Between the deck of a carrier and its hull, this lid keeps rain out and passes 200 kg of deck load straight down into two 4 mm chassis walls. Heights are below the deck tubes' underside: the walls' tops are at 1.5 mm, and the hull's edge and a 5 mm foam gasket's seat at 5.1 mm. The hull is 356 × 1,177 mm, with corners bevelled 25 mm across and 34 mm along. Eight M6 rivet nuts, 1 mm proud, lie 17 mm down in its faces: at 110 mm either side of the middle on both ends, and 143 and 1,034 mm from the rear on both sides. The deck's steel tubes have 1.5 mm walls. 100 are built a year.

The space between tubes and chassis walls is 1.5 mm, so the lid is 1.5 mm sheet that fills it. Deck load only squeezes the sheet and doesn't bend it. DC01 folds easily and can be stitch-welded to tubes of the same thickness.

Resting on the walls also limits the gasket, which is pressed from 5 to 3.6 mm and no further.

Eight rims are folded down, one for each edge of the outline. They reach 19 mm below the tubes, so they overlap the hull by about 14 mm and shed water outside it. At the outline's eight corners they leave open slits about 3 mm wide, and only the gasket keeps rain that gets in there out of the chassis. They stand 2 mm off the hull and pass the rivet nuts' heads as the deck is lowered; the screws then draw them in. A 7.5 mm hole 17 mm down would break through the rim's edge, so each hole has a round ear of 7 mm radius.

The part in FreeCAD (millimetres):

```python
"""Hull lid. x runs from the middle, y forward from 18 mm behind the hull's rear, and z up from the floor; the deck tubes' underside is z = 515."""

import math
import FreeCAD as App
import Part
from FreeCAD import Vector


def toward(at, length, angle):
    """The point that lies length from at, in the direction angle."""
    return at[0] + length * math.cos(math.radians(angle)), at[1] + length * math.sin(math.radians(angle))


def heading(a, b):
    return math.degrees(math.atan2(b[1] - a[1], b[0] - a[0]))


SIDES = (-1, 1)  # left, right
ZERO = (0, 0)
SHEET = 1.5  # hull, lid, deck floor
WIDE_HOLE = 7.5
DECK_Z = 515
HULL_X = 178
HULL_REAR = 18
HULL_FRONT = 1195
BEVEL_X = 25
BEVEL_Y = 34
LID_Z = DECK_Z - SHEET
LID_PLAY, LID_EDGE, LID_SCREW_Z, LID_SCREW_X, LID_SCREW_Y, LID_EAR = 2, 496, 498, 110, (161, 1052), 7


def flange(start, end, out, up, thickness, leg, radius=None):
    """A square bend, of one thickness' radius unless given, and its straight leg. The sheet ends at the edge from start to end, running out, and folds up."""
    radius = radius or thickness
    outer = radius + thickness
    centre = start + up * radius

    def at(u, v):
        return centre + out * u + up * v

    def bend(r):
        return Part.Arc(at(0, -r), at(r * math.sqrt(0.5), -r * math.sqrt(0.5)), at(r, 0)).toShape()

    profile = Part.Wire([
        bend(outer),
        Part.makeLine(at(outer, 0), at(outer, leg)),
        Part.makeLine(at(outer, leg), at(radius, leg)),
        Part.makeLine(at(radius, leg), at(radius, 0)),
        bend(radius),
        Part.makeLine(at(0, -radius), at(0, -outer)),
    ])
    return Part.Face(profile).extrude(end - start)


def lid_screws(out):
    """The places of the lid's screws, out from the hull's outer face, z outward: rear, front, left, right."""
    ends = [(Vector(side * LID_SCREW_X, y + way * out, LID_SCREW_Z), Vector(1, 0, 0), Vector(0, way, 0)) for y, way in ((HULL_REAR, -1), (HULL_FRONT, 1)) for side in SIDES]
    sides = [(Vector(side * (HULL_X + out), y, LID_SCREW_Z), Vector(0, 1, 0), Vector(side, 0, 0)) for side in SIDES for y in LID_SCREW_Y]
    return [App.Placement(origin, App.Rotation(x_dir, z_dir.cross(x_dir), z_dir, "ZXY")) for origin, x_dir, z_dir in ends + sides]


def screw_cylinders(radius):
    cylinders = []
    for place in lid_screws(LID_PLAY):
        cylinder = Part.makeCylinder(radius, SHEET)
        cylinder.Placement = place
        cylinders.append(cylinder)
    return cylinders


inset, under = SHEET - LID_PLAY, LID_Z
x, bevel = HULL_X - inset, math.atan2(BEVEL_Y, BEVEL_X)
narrow, back = HULL_X - BEVEL_X - inset * math.tan(bevel / 2), BEVEL_Y + inset * math.tan(math.pi / 4 - bevel / 2)
right = [(narrow, HULL_REAR + inset), (x, HULL_REAR + back), (x, HULL_FRONT - back), (narrow, HULL_FRONT - inset)]
corners = right + [(-u, v) for u, v in right[::-1]]

points = [Vector(u, v, under) for u, v in corners]
lid = Part.Face(Part.makePolygon(points + points[:1])).extrude(Vector(0, 0, SHEET))
flanges = []
for a, b in zip(corners, corners[1:] + corners[:1]):
    way = heading(a, b)
    flanges.append(flange(Vector(*toward(a, 0.8, way), under), Vector(*toward(b, -0.8, way), under), Vector(*toward(ZERO, 1, way - 90), 0), Vector(0, 0, -1), SHEET, under - SHEET - LID_EDGE))

lid = lid.multiFuse(flanges + screw_cylinders(LID_EAR)).removeSplitter()
result = lid.cut(screw_cylinders(WIDE_HOLE / 2))
Part.show(result)
```
